An open toothed belt lifts a robot arm on one run and a counterweight on the other. One piece has to serve in both places. At the arm it joins the belt's two ends; at the weight it grips the running belt.

- Belt: HTD 3M, 9 mm wide, 3 mm pitch, 1.3 mm thick behind the teeth. Its teeth fit round grooves 1.9 mm wide and 1.25 mm deep.
- The belt's smooth back lies on a flat metal face, 37 mm long at the arm, which may be tapped. The piece comes on from the toothed side.
- Pull on one belt end: 31 N from arm and plate and up to 52 N from the motor, 83 N in all.
- Room from the belt's middle: 12 mm to one side, 6.5 mm to the other, where a ball block sits.
- A column wall passes 6.4 mm from the belt's back. With the arm at one set height, a key reaches the piece's screws through 7 mm holes in this wall, drilled in line with them.
- 400 a year, two in each robot.

Friction alone should not hold a belt that carries an arm, so the teeth take the pull. The clamp is 36 mm long and has twelve grooves at 3 mm pitch, six for each belt end. Each tooth then carries 83 / 6 = 14 N.

A channel 9.4 mm wide fences the belt's edges. It is 1.1 mm deep for a back of 1.3 mm, so closing the clamp squeezes the belt by 0.2 mm and the teeth cannot climb out.

Beside the ball block only 2 mm are free past the belt's edge, too little for a screw. All three M3 screws therefore sit on the other side. The clamp is 4.6 mm thick, which leaves 1.8 mm to the column's wall. A cap head 3 mm high would scrape there, so the heads are countersunk.

It is milled from flat bar of 6061-T6, the belt's side first. The grooves run out through one edge, so a small cutter can enter from there.

The model, in FreeCAD:

```python
"""Belt clamp. It squeezes the belt's back by 0.2 and fences both its edges; at the arm each end of the belt lies in six grooves."""

import FreeCAD as App
import Part
from FreeCAD import Vector

CLAMP_TEETH, CLAMP_T, CLAMP_GAP = 12, 4.6, 1.1
PITCH = 3
GROOVE_D = 1.9
GROOVE_DEPTH = 1.25
CLAMP_L = CLAMP_TEETH * PITCH
CLEARANCE = 3.4
HEAD_D = 2.24 * 3


def block(x0, x1, y0, y1, z0, z1):
    return Part.makeBox(x1 - x0, y1 - y0, z1 - z0, Vector(x0, y0, z0))


clamp = block(-11.5, 6, -CLAMP_L / 2, CLAMP_L / 2, 0, CLAMP_T)
clamp = clamp.cut(block(-4.7, 4.7, -CLAMP_L, CLAMP_L, 0, CLAMP_GAP))

# grooves, round at the left end and open at the right
r = GROOVE_D / 2
x0, x1 = 2.7 - 16 / 2 + r, 8
arc = Part.Arc(Vector(x0, r, 0), Vector(x0 - r, 0, 0), Vector(x0, -r, 0)).toShape()
sides = Part.makePolygon([Vector(x0, -r, 0), Vector(x1, -r, 0), Vector(x1, r, 0), Vector(x0, r, 0)])
groove = Part.Face(Part.Wire([arc] + sides.Edges)).extrude(Vector(0, 0, CLAMP_GAP + GROOVE_DEPTH))
clamp = clamp.cut([groove.translated(Vector(0, (k + 0.5) * PITCH - CLAMP_L / 2, 0)) for k in range(CLAMP_TEETH)])

# countersunk screw holes
for y in (-12, 0, 12):
    clamp = clamp.cut(Part.makeCylinder(CLEARANCE / 2, CLAMP_T, Vector(-7.5, y, 0)))
    clamp = clamp.cut(Part.makeCone(0, HEAD_D / 2, HEAD_D / 2, Vector(-7.5, y, CLAMP_T - HEAD_D / 2)))

result = clamp.removeSplitter()
Part.show(result)
```
